We need the base of a rolling medical floor stand, 120 a year. Datum: centre of its top face.
- Four castors with M12 stems, 22 mm long, enter from below at (±350, ±350). Each bears on a 40 mm circle.
- A column flange, 140 mm across, stands on the top and is held by six M8 screws on a 110 mm circle, the first on the x axis. They reach 15 mm into the base.
- An M6 screw comes up through the centre to hold a gas strut.

The stand weighs 52 kg in all and carries an arm that reaches out 0.8 m. It must not tip under a push of 15% of its weight, so this part has to bring at least 30 kg, low down. At the point of tipping two castors carry everything, about 255 N each, up to 26 mm outside their stems. Keep within a 1,000 mm square. Floors are wet-mopped with disinfectant.

Here weight is the product, so I use steel plate and make it thick: 25.4 mm. A cross with arms along the diagonals reaches the castors directly and comes to about 33 kg.

The outline is cut from plate, then the holes are drilled and tapped. The arms taper to about 60 mm near the tips and run 30 mm past the castor centres, which supports the whole 40 mm seat. Between the arms, 130 mm fillets leave the plate about 114 mm from centre to edge, so the 140 mm flange stands fully on steel.

Strength is no issue: 255 N × 0.35 m = 90 N m where the fillets end gives about 10 MPa. The thickness also gives M8 and M12 threads full depth without nuts, so between the castors nothing but the strut screw's head hangs below. Powder coat keeps the disinfectant off, except in the threads, which are masked. They run right through the plate, so bare steel would stay open for 3.4 mm above each castor stem and about 10 mm below each flange screw, and rust. So once the castors and the column are on, these ten open ends are filled flush with neutral-cure silicone. Whoever changes a castor or a flange screw renews its filling.

The model, in build123d:

```python
"""Foot. z = 0 is its underside; the brief's datum, the centre of the top face, lies at z = FOOT_T."""

import math
from collections import namedtuple
from build123d import *

CASTOR_AT = 350
FOOT_T = 25.4
FOOT_TIP = 30
FOOT_WAIST = 66
FLANGE_PCD = 110


def sin(degrees):
    return math.sin(math.radians(degrees))


def cos(degrees):
    return math.cos(math.radians(degrees))


Z = Vector(0, 0, 1)
SIDES = (-1, 1)
PITCH = {2.5: 0.45, 3: 0.5, 4: 0.7, 5: 0.8, 6: 1, 8: 1.25, 10: 1.5, 12: 1.75}
CLEAR = {2.5: 2.9, 3: 3.4, 4: 4.5, 5: 5.5, 6: 6.6, 8: 9}
Drilled = namedtuple("Drilled", "kind at along d depth through pitch sink recess", defaults=(True, 0, 0, None))


def clearance(at, along, m, depth, recess=None):
    """For a screw; recess: the counterbore's diameter and depth."""
    return Drilled("drill", Vector(at), Vector(along), CLEAR[m], depth, recess=recess)


def tapped(at, along, m, depth, through=False, pitch=0):
    """A blind one is drilled three pitches deeper than its thread."""
    return Drilled("tap", Vector(at), Vector(along), m, depth, through, pitch or PITCH[m])


def ray(degrees):
    return Vector(cos(degrees), sin(degrees), 0)


def circle_of(pcd, count, z=0, first=0):
    return [ray(first + 360 * k / count) * pcd / 2 + Z * z for k in range(count)]


def drill(holes):
    """Takes these holes out of the piece that is being built."""
    cutters = []
    for h in holes:
        mouth, steps = Plane(origin=h.at, z_dir=h.along), [(h.d, h.depth + 0.5 * h.through)]
        if not h.through and (h.kind == "tap" or h.kind == "ream" and 6 < h.d <= 25):  # the drill goes deeper
            steps.append((round(h.d - h.pitch, 1), h.depth + 3 * h.pitch) if h.pitch else (h.d - 0.2, h.depth + 1))
        cutters += [Solid.make_cylinder(d / 2, depth, mouth) for d, depth in steps + [h.recess] * bool(h.recess)]
        if h.sink:
            cutters.append(Solid.make_cone(h.sink / 2, h.d / 2 - 0.2, (h.sink - h.d) / 2 + 0.2, mouth))
    add(cutters, mode=Mode.SUBTRACT)


def outline(corners, plane=Plane.XY):
    """A polygon; a third number rounds that corner."""
    with BuildSketch(plane) as shape:
        with BuildLine():
            Polyline([c[:2] for c in corners], close=True)
        make_face()
        for x, y, radius in (c for c in corners if len(c) == 3):
            fillet(shape.vertices().sort_by_distance((x, y, 0))[0], radius)
    return shape.sketch


FLANGE_BOLTS = circle_of(FLANGE_PCD, 6)
CASTORS = [Vector(a * CASTOR_AT, b * CASTOR_AT, 0) for a in SIDES for b in SIDES]
# masked from the powder coat; the threads' open ends are filled with silicone once the castors and the column are on
FOOT_HOLES = [tapped(p + Z * FOOT_T, -Z, 8, FOOT_T, True) for p in FLANGE_BOLTS] + [tapped(p + Z * FOOT_T, -Z, 12, FOOT_T, True) for p in CASTORS]
FOOT_HOLES += [clearance((0, 0, FOOT_T), -Z, 6, FOOT_T)]


def foot_plan():
    reach, corners = CASTOR_AT * math.sqrt(2) + FOOT_TIP, []
    for angle in range(45, 360, 90):
        corners += [(*tuple(ray(angle) * reach + ray(angle + s * 90) * FOOT_TIP)[:2], FOOT_TIP - 4) for s in SIDES]
        corners.append((*tuple(ray(angle + 45) * FOOT_WAIST)[:2], 130))
    return outline(corners)


with BuildPart() as foot:
    extrude(foot_plan(), amount=FOOT_T)
    drill(FOOT_HOLES)

result = foot.part
```
